- Needed: 2,500 a year, as the cover over a servo motor's tachometer. It also carries an encoder adapter.
- Datum: the face that meets the motor's rear shield, distances rearward.
- Rear shield: 118 mm across at the joint; spigot 111.4 mm, 6 mm long, with an O-ring; four M4 threads on a 100 mm circle at 45°.
- Inside: wires and a shaft nut reach 23 mm back, within radius 45 mm. The shaft's 10 mm end runs on along the axis, through this piece and into the adapter, to 56 mm.
- Adapter: seats at 31 mm; spigot 63.44 mm, 5 mm long, with an O-ring; four M4 screws on a 100 mm circle at 0°, entering 6 mm. Its 116 mm disc lies flat on this piece and covers the other four screws.
- Load: adapter and encoder, under 1 kg.
- Coolant and dust, IP65.

Under 1 kg of load allows a thin cup, and 2,500 a year repays a pressure die, so it is cast in A380 with a 3.5 mm floor. The outside tapers by 1° and the inside by 1.5° to leave the die.

Only the joints are turned: a 111.5 mm seat for the shield's spigot and a 63.5 mm mouth for the adapter's. A collar in the floor makes that mouth 6 mm deep, enough for the 5 mm spigot and its O-ring.

Eight bosses merge into the wall. Four take the cover screws, whose heads sink 9 mm so that the adapter's disc lies flat over them. These screws sit outside the adapter's O-ring, so the 7.5 mm sinks also have room for sealing washers. The other four bosses have blind M4 threads 9 mm deep and need no seal. The floor's inner face is at 27.5 mm and the collar's at 25 mm, so the wires clear the collar by 2 mm. The mouth is open right through, for the shaft's end.

CAD program (CadQuery, mm):

```python
"""Feedback housing."""

from math import radians, tan
import cadquery as cq

PITCH = {2.5: 0.45, 3: 0.5, 4: 0.7, 5: 0.8, 6: 1, 8: 1.25}
TAP_DRILL = {2.5: 2.05, 3: 2.5, 4: 3.3, 5: 4.2, 6: 5, 8: 6.8}
CLEARANCE = {2.5: 2.9, 3: 3.4, 4: 4.5, 5: 5.5, 6: 6.6}
DIE_DRAFT, DIE_STOCK = 1.5, 0.5  # pressure die castings
NECK_SPIGOT_D = 111.5
NECK_SPIGOT_L = 6
BOSS_PCD = 100
BOSS_D = 10
COVER_D = 118
COVER_L = 31
COVER_WALL, COVER_BORE, COVER_SINK, ADAPTER_THREAD = 3.5, 63.5, 9, (4, 9)
ADAPTER_SPIGOT_L = 5


def lean(height, angle):
    return height * tan(radians(angle))


def turned(points):
    """A round piece, from the (radius, z) points of its half section."""
    return cq.Workplane("XZ").polyline(points).close().revolve(360, (0, 0, 0), (0, 1, 0))


def drilled_depth(size, depth):
    return depth + 2 * PITCH[size]


def tapped_hole(size, depth):
    """A blind thread at its major diameter, over its tapping hole."""
    core, deep = TAP_DRILL[size] / 2, drilled_depth(size, depth)
    return turned([(0, 0), (size / 2, 0), (size / 2, -depth), (core, -depth), (core, -deep), (0, -deep - lean(core, 20))]).val()


def front(z=0):
    """A plane that looks toward the drive end, with x as the piece's."""
    return cq.Plane(origin=(0, 0, z), xDir=(1, 0, 0), normal=(0, 0, -1))


COVER_SEAT = [(NECK_SPIGOT_D / 2 + 0.4, 0), (NECK_SPIGOT_D / 2, 1), (NECK_SPIGOT_D / 2, NECK_SPIGOT_L + 0.3)]
COVER_MOUTH = [(COVER_BORE / 2 + 0.4, COVER_L), (COVER_BORE / 2, COVER_L - 1), (COVER_BORE / 2, COVER_L - ADAPTER_SPIGOT_L - 1)]
COVER_TAPER, COVER_SINK_D = 1, 7.5


def cast_feedback_housing():
    """The casting: a cup with a collar in its floor and eight bosses."""
    s, top, floor = DIE_STOCK, COVER_L + DIE_STOCK, COVER_L - COVER_WALL
    inner, collar, collar_end = NECK_SPIGOT_D / 2 - s, COVER_BORE / 2, COVER_MOUTH[-1][1]
    casting = turned([
        (inner, -s), (COVER_D / 2, -s), (COVER_D / 2 - lean(COVER_L, COVER_TAPER), top), (collar - s + 0.1, top), (collar - s - 0.2, collar_end),
        (collar + 3, collar_end), (collar + 3.3, floor), (inner - lean(floor, DIE_DRAFT), floor),
    ])
    # the floor's corners, at the collar and at the wall
    casting = casting.edges("%CIRCLE").filter(lambda e: abs(e.Center().z - floor) < 0.01 and e.radius() < collar + 4).fillet(1)
    casting = casting.edges("%CIRCLE").filter(lambda e: abs(e.Center().z - floor) < 0.01 and e.radius() > inner - 1).fillet(1.5)

    for start, end, width in ((45, COVER_SEAT[-1][1] - s, BOSS_D), (0, COVER_L - 14, BOSS_D - 2)):
        w, r, into_wall = width / 2, BOSS_PCD / 2, inner + 1.5
        boss = (
            cq.Workplane(front(floor + 1))
            .moveTo(r, -w)
            .lineTo(into_wall, -w)
            .lineTo(into_wall, w)
            .lineTo(r, w)
            .threePointArc((r - w, 0), (r, -w))
            .close()
            .extrude(floor + 1 - end, taper=DIE_DRAFT)
        )
        for k in range(4):
            casting = casting.union(boss.rotate((0, 0, 0), (0, 0, 1), start + 90 * k))
    return casting


adapter_hole = tapped_hole(*ADAPTER_THREAD)

cover = (
    cast_feedback_housing()
    .cut(turned([(0, -2), (65, -2), (65, 0), *COVER_SEAT, (0, COVER_SEAT[-1][1])]))
    .cut(turned([(0, 40), (65, 40), (65, COVER_L), *COVER_MOUTH, (0, COVER_MOUTH[-1][1])]))
)
cover = (
    cover.faces(">Z")
    .workplane(origin=(0, 0, COVER_L))
    .polarArray(BOSS_PCD / 2, 45, 360, 4)
    .cboreHole(CLEARANCE[4], COVER_SINK_D, COVER_SINK)
)
cover = (
    cover.faces(">Z")
    .workplane(origin=(0, 0, COVER_L))
    .polarArray(BOSS_PCD / 2, 0, 360, 4)
    .cutEach(lambda loc: adapter_hole.moved(loc), True)
)

result = cover
```
